A cross slide carrying a heavy workhead runs on a fixed male dovetail 914 mm long, 46 mm high, with 60° flanks that widen upward. On one side the slide's own flank stands parallel to the dovetail's, 11 mm away measured horizontally, and this part fills that gap, travels with the slide and takes up the play. Four M10 flat-ended screws in the slide push on it horizontally, 14 mm above the dovetail's root and 133 mm apart; overhanging work can lift the slide here with about 2 kN. The slide moves 440 mm by hand, in oil, and 30 parts are needed a year.

The screws do the adjusting, so the gib can be parallel, not tapered. That lets it be milled from drawn C45 flat bar, 60 x 10 mm, equally on both sides so that it stays straight, with only the running face ground.

The section is a parallelogram with 60° sides, 45 mm high and 10 mm wide horizontally. In the 11 mm gap this leaves 0.04 mm to run in and nearly 1 mm behind for adjustment. It is 539 mm long, 100 mm past the first screw and 40 past the last.

A lift of 2 kN puts 2/cos 60° = 4 kN on the flank. Over 539 x 52 mm that would be about 0.14 MPa, but only the screws back the gib, and at 8.7 mm thick it presses mainly near them. If a patch 30 mm across, about 700 mm², carries at each screw, that is 4000 / (4 x 700) = 1.4 MPa, and 1.9 at the end of the travel where one screw runs off the dovetail. Slow slideways of cast iron stand about 2.5 MPa, and this one is moved by hand in oil, so wear will be slow.

Each screw bears in a flat-floored dimple of 10.2 mm. The dimple gives the screw a square seat on the sloping back and carries the gib along with the slide. It leaves 5.9 mm of steel on the screw's axis but only 2.9 at its upper edge, so the screws are set gently.

The part in OpenSCAD (millimetres):

```openscad
// Work gib, where it sits in the machine: x runs along the dovetail, z is up, and the dovetail's root is at z = 822.

$fn = 96;

PLAY = 0.04;  // running clearance
DOVETAIL_ANGLE = 60;
SLIDE_WAY_Y = [-26, 232];  // dovetail, at its root
SLIDE_WAY_Z = [822, 868];
GIB_T = 10;
GIB_SCREWS_X = [-230, -97, 36, 169];
GIB_SCREW_Z = 836;

function inset(span, by) = [span[0] + by, span[1] - by];
function flank(rise) = rise / tan(DOVETAIL_ANGLE);

GIB_SEAT_Y = SLIDE_WAY_Y[0] - 14;  // floor of the dimples in which the gib screws bear
WORK_GIB_FACE = [for (z = inset(SLIDE_WAY_Z, 0.5)) [SLIDE_WAY_Y[0] - PLAY - flank(z - SLIDE_WAY_Z[0]), z]];
WORK_GIB = concat(WORK_GIB_FACE, [for (i = [1, 0]) WORK_GIB_FACE[i] - [GIB_T, 0]]);
WORK_GIB_X = [GIB_SCREWS_X[0] - 100, GIB_SCREWS_X[3] + 40];

difference() {
    translate([WORK_GIB_X[0], 0, 0])
        rotate([90, 0, 90])
            linear_extrude(height = WORK_GIB_X[1] - WORK_GIB_X[0])
                polygon(WORK_GIB);

    for (x = GIB_SCREWS_X)
        translate([x, GIB_SEAT_Y, GIB_SCREW_Z])
            rotate([90, 0, 0])
                cylinder(d = 10.2, h = 20);
}
```
